This shaft takes a track motor's torque out to the sprocket hub of a 50 kg rover. All distances run outward from the motor's face.

- Motor shaft: 12 mm, ends at 32. Its 4 mm key lies from 7 to 21 and stands 1.5 mm proud.
- Bearings, each 7 wide: 20 mm bore at 23, inner ring 23.8 outside; 17 mm bore at 95, inner ring 21.2 outside.
- Shim, 17 mm bore: 102 to 103. Hub, 17 mm bore: 103 to 145.
- Drive cap with a 12 mm square hole: 146 to 163.

Cap, hub, shim and the outer bearing's inner ring must be clamped as one stack, with no clamping force through the balls. A 6.6 mm radial hole in the housing, at 18, lets a tool in.

Torque is 4.5 N m, 21 at peak. Bumps and the belt's pull add up to 500 N across the shaft, at 155. Mass is tight. Eight a year.

The key sets the material. At 21 N m it presses with 21 / 0.00675 = 3.1 kN on about 1.5 × 10 mm, or 207 MPa. 6061-T6 yields at about 275, which leaves little for shocks, so I take 7075-T6. Steel would add about 0.2 kg a shaft.

The shaft is turned in steps that fall from the motor outward: a 23.5 mm collar, 20 mm, then 17 mm. The collar and the 20 mm shoulder each stay below their bearing's inner ring. An M5 screw in the outer end draws the whole stack against the 20 mm shoulder. The shaft ends 0.3 mm inside the cap's face, so the screw's washer bears on the cap.

An 11.9 mm square drives the cap: 21,000 / (0.208 × 11.9³) = 60 MPa in torsion. The hub's side load bends the 17 mm part with 500 × 57 = 28.5 N m, 59 MPa. The inner end has a 12 mm bore and an open keyway, with an M5 set screw opposite the key, under the access hole.

The part in CadQuery (millimetres):

```python
"""Drive shaft."""

import cadquery as cq

EDGE = 0.5  # lead-in chamfer of seats, spigots and shaft ends
SLIP = 0.04  # taken off a shaft for a slip fit
SQUARE_PLAY = 0.1  # taken off a milled square that enters a broached one
PITCH = {2.5: 0.45, 3: 0.5, 4: 0.7, 5: 0.8, 6: 1, 8: 1.25}  # metric coarse threads
PLATE = 5  # thickness of the track unit's plates
BEARING_W = 7  # width of each of the shaft's two bearings
TRACK_Y = 335
ROCKER_IN = 47
UNIT_IN = ROCKER_IN + PLATE
UNIT_OUT = UNIT_IN + PLATE
RING_OUT = UNIT_OUT + 5
CAP_T = 4
CAP_SQUARE = 12
CAP_BOSS = 13
SIDE_IN = 238
JOURNAL_END = TRACK_Y + 5
SHAFT_IN, SHAFT_SCREW, SHAFT_COLLAR = SIDE_IN + 5, SIDE_IN + 18, SIDE_IN + 23  # drive shaft: inner end, set screw, end of the collar
KEY = 4
KEY_TO = 21
DRIVE_MOTOR = (56, 50, 52, 92, 25, 12, 32, 30, 3, 45, 5)


def blind(diameter, depth, start, way):
    """Half section of a drilled hole that ends in the drill's point, from the axis out to the mouth."""
    bottom = start + way * depth
    return [(0, bottom + way * 0.3 * diameter), (diameter / 2, bottom), (diameter / 2, start)]


def tap(size, depth, start, way):
    """Half section of a blind tapped hole: the core hole runs on past the thread."""
    core = round(size - PITCH[size] + 0.001, 1)
    point, bottom, _ = blind(core, depth + 2 * PITCH[size], start, way)
    step = start + way * depth
    return [point, bottom, (core / 2, step), (size / 2, step), (size / 2, start)]


SHAFT_SQUARE = (TRACK_Y + RING_OUT - CAP_BOSS - 0.5, TRACK_Y + RING_OUT + CAP_T - 0.3)


def make_drive_shaft():
    """z is the distance from the rover's middle; the motor's face lies at z = 238 (SIDE_IN). The shaft's end screw clamps cap, hub, shim and the outer bearing's inner ring on its shoulder; no ball is in that path."""
    square, end = SHAFT_SQUARE
    collar, seat, body = 23.5 / 2, 20 / 2, (20 - SLIP) / 2
    journal, spigot = 17 / 2, (17 - SLIP) / 2
    seat_end = SHAFT_COLLAR + BEARING_W + 1
    shoulder = JOURNAL_END - BEARING_W

    profile = [
        *blind(DRIVE_MOTOR[5], 30, SHAFT_IN, 1),
        (collar - EDGE, SHAFT_IN),
        (collar, SHAFT_IN + EDGE),
        (collar, SHAFT_COLLAR - EDGE),
        (collar - EDGE, SHAFT_COLLAR),
        (seat, SHAFT_COLLAR),
        (seat, seat_end),
        (body, seat_end),
        (body, shoulder - EDGE),
        (body - EDGE, shoulder),
        (journal, shoulder),
        (journal, JOURNAL_END),
        (spigot, JOURNAL_END),
        (spigot, end - EDGE),
        (spigot - EDGE, end),
        *reversed(tap(5, 13, end, -1)),
    ]
    shaft = cq.Workplane("XZ").polyline(profile).close().revolve(360, (0, 0, 0), (0, 1, 0))

    around_square = (
        cq.Workplane("XY", origin=(0, 0, square))
        .circle(10)
        .rect(CAP_SQUARE - SQUARE_PLAY, CAP_SQUARE - SQUARE_PLAY)
        .extrude(end - square)
    )
    set_screw = cq.Workplane("YZ", origin=(0, 0, SHAFT_SCREW)).circle(5 / 2).extrude(12)
    keyway = (  # open keyway
        cq.Workplane("YZ", origin=(0, 0, SHAFT_IN))
        .slot2D(2 * (SIDE_IN + KEY_TO + 1 - SHAFT_IN), KEY, 90)
        .extrude(-12)
    )
    return shaft.cut(around_square).cut(set_screw).cut(keyway)


result = make_drive_shaft()
```
